A player or console of up to 10 kg stands on this shelf in a rolling TV stand, and the shelf may sag 3 mm at most with that load spread over it. It fits between side frames 800 mm apart and rests on four steel lugs, centred 374 mm to each side of its middle and 33 mm to front and back. M6 screws come up through the lugs and reach 11.4 mm into the shelf, into bought inserts 10 mm long that need a 9 mm pilot hole. A 1 mm plastic band, which bends to a 20 mm radius or more, will cover the edge. 20,000 are needed a year.

Sag sets the thickness. Over the 748 mm between lugs, a 158 mm deep board of 15 mm plywood sags 1.7 mm under 98 N spread out, with E at 7,000 MPa. At 12 mm it would sag 3.4 mm and miss the limit.

The bare board is 793 × 158 mm. With its band it is 795 mm long, which leaves 2.5 mm at each end between the frames. The corners have a 29 mm radius, so the band bends to 30 mm outside, well within what it can do.

The four pilot holes are 9 mm wide and 12.5 mm deep. That clears the screw tips and leaves 2.5 mm of wood, so the top stays unbroken. All holes are in the underside, so a router drills and cuts out the board from a faced sheet in one setting, face down.

The model, in OpenSCAD:

```openscad
// Upper shelf.

$fn = 96;

TUBE = 25;
SIDE_X = 412.5;
SHELF_L = 795;
SHELF_T = 15;
SHELF_R = 30;
UPPER_W = 160;
BAND_T = 1;
TAB_REACH = 26;
UPPER_FIX = 33;
FIX_X = SIDE_X - TUBE / 2 - TAB_REACH;
PILOT = 9;
PILOT_DEPTH = 12.5;
width = UPPER_W;
fix = UPPER_FIX;
eps = 0.01;

module pilots() {
    for (x = [-FIX_X, FIX_X], y = [-fix, fix])
        translate([x, y, -eps])
            cylinder(d = PILOT, h = PILOT_DEPTH + eps);
}

module board() {
    r = SHELF_R - BAND_T;
    linear_extrude(SHELF_T)
        offset(r = r)
            offset(delta = -r)
                square([SHELF_L - 2 * BAND_T, width - 2 * BAND_T], center = true);
}

difference() {
    board();
    pilots();
}
```
